A removable cover closes the back of a sealed robot hull and carries what the operator uses. Heights are from the ground, sideways distances from the hull's centre line.

- Opening in the rear wall: 424 mm wide, from 270 to 367 mm high.
- M5 threads in the wall at 377 mm high: 0, ±74.7, ±149.3 and ±224. At 258 mm: the same without 0. At 317.5 mm: ±224.
- 3 mm foam goes between, with 10 mm spacers, 2 mm thick, at the screws.
- Emergency stop: 22 mm neck, two M5 screws 48 mm apart, 64 x 50 mm body behind, 56 mm button. A hand may hit it with 300 N.
- Charging socket: 20 mm body, four M3 screws on a 23 mm square that may stand on its corner.
- Snap-in gauge: cut-out 45.5 x 26.5 mm.
- Room: 246 to 394 mm high, 488 mm between the tracks.
- Rain and water jets, IP65. Stop and socket each have a flat seal against the cover, the gauge gets a bead of sealant all round behind it, and all screws have O-rings under their heads. 200 a year.

A flat plate is enough if it stays flat on its foam. In 2 mm mild steel, a 300 N blow bends the 119 mm between the screw rows by about 0.5 mm, so I add no folds or ribs. It is laser-cut, which makes every device's cut-out in the same pass, then its edges are broken and it is powder coated.

The outline is 470 x 142 mm with 4 mm corners, so it covers the foam outside the screws. Fifteen 5.5 mm holes match the wall.

All three devices sit at 338 mm. The stop is in the middle, where a hand finds it first, and its 50 mm body still passes the opening with 4 mm to spare at the top. Socket and gauge stand 120 mm to either side, clear of the button. The socket's square of screws stands on its corner. Its hole is 20.5 mm and the stop's 23 mm, which leaves room for the coat.

CAD program (FreeCAD, mm):

```python
"""Rear panel."""

import FreeCAD as App
import Part
from FreeCAD import Vector
from math import cos, radians, sin

HULL_W = 470
PANEL_Z, PANEL_T, PANEL_R = (247, 389), 2, 4
PANEL_SCREW_Y, PANEL_SCREW_Z, PANEL_SCREW_COLUMNS = 224, (258, 377), 7
DEVICE_PLAY = 0.5  # of a round hole, before the coat
DEVICE_Z, DEVICE_Y = 338, 120
GAUGE_CUTOUT = (45.5, 26.5)
SOCKET_D = 20
SOCKET_SCREWS = 23
SWITCH_HOLE = 23
SWITCH_SCREWS = 48
CLEAR = {3: 3.4, 4: 4.5, 5: 5.5, 6: 6.6, 8: 9}


def plus(a, b):
    return (a[0] + b[0], a[1] + b[1])


def polar(r, angle):
    return (r * cos(radians(angle)), r * sin(radians(angle)))


PANEL_OUTLINE = ((HULL_W, PANEL_Z[1] - PANEL_Z[0]), PANEL_R, (0, sum(PANEL_Z) / 2))  # size, corner radius, middle
PANEL_COLUMNS = [PANEL_SCREW_Y * (2 * k / (PANEL_SCREW_COLUMNS - 1) - 1) for k in range(PANEL_SCREW_COLUMNS)]
PANEL_SCREWS = [(y, PANEL_SCREW_Z[1]) for y in PANEL_COLUMNS] + [(y, PANEL_SCREW_Z[0]) for y in PANEL_COLUMNS if y]
PANEL_SCREWS += [(s * PANEL_SCREW_Y, sum(PANEL_SCREW_Z) / 2) for s in (-1, 1)]
SOCKET_HOLES = [polar(SOCKET_SCREWS / 2**0.5, 90 * k) for k in range(4)]


def holes(d, places):
    """Cutters for round holes through the panel."""
    return [Part.makeCylinder(d / 2, PANEL_T + 2, Vector(x, y, -1)) for x, y in places]


def block(size, middle, bottom, height):
    """A box around a middle in x and y."""
    corner = Vector(middle[0] - size[0] / 2, middle[1] - size[1] / 2, bottom)
    return Part.makeBox(size[0], size[1], height, corner)


def rounded(size, radius, middle):
    """A rounded rectangular plate."""
    plate = block(size, middle, 0, PANEL_T)
    corners = [e for e in plate.Edges if e.BoundBox.ZLength > PANEL_T / 2]
    return plate.makeFillet(radius, corners)


def panel(screw_d):
    """Seen from behind: x runs to the robot's right, y up."""
    return rounded(*PANEL_OUTLINE).cut(holes(screw_d, PANEL_SCREWS))


SWITCH_HOLES = [(s * SWITCH_SCREWS / 2, 0) for s in (-1, 1)]

cutters = holes(SWITCH_HOLE, [(0, DEVICE_Z)])
cutters += holes(CLEAR[5], [plus((0, DEVICE_Z), p) for p in SWITCH_HOLES])
cutters += holes(SOCKET_D + DEVICE_PLAY, [(DEVICE_Y, DEVICE_Z)])
cutters += holes(CLEAR[3], [plus((DEVICE_Y, DEVICE_Z), p) for p in SOCKET_HOLES])
cutters.append(block(GAUGE_CUTOUT, (-DEVICE_Y, DEVICE_Z), -1, PANEL_T + 2))

result = panel(CLEAR[5]).cut(cutters)
Part.show(result)
```
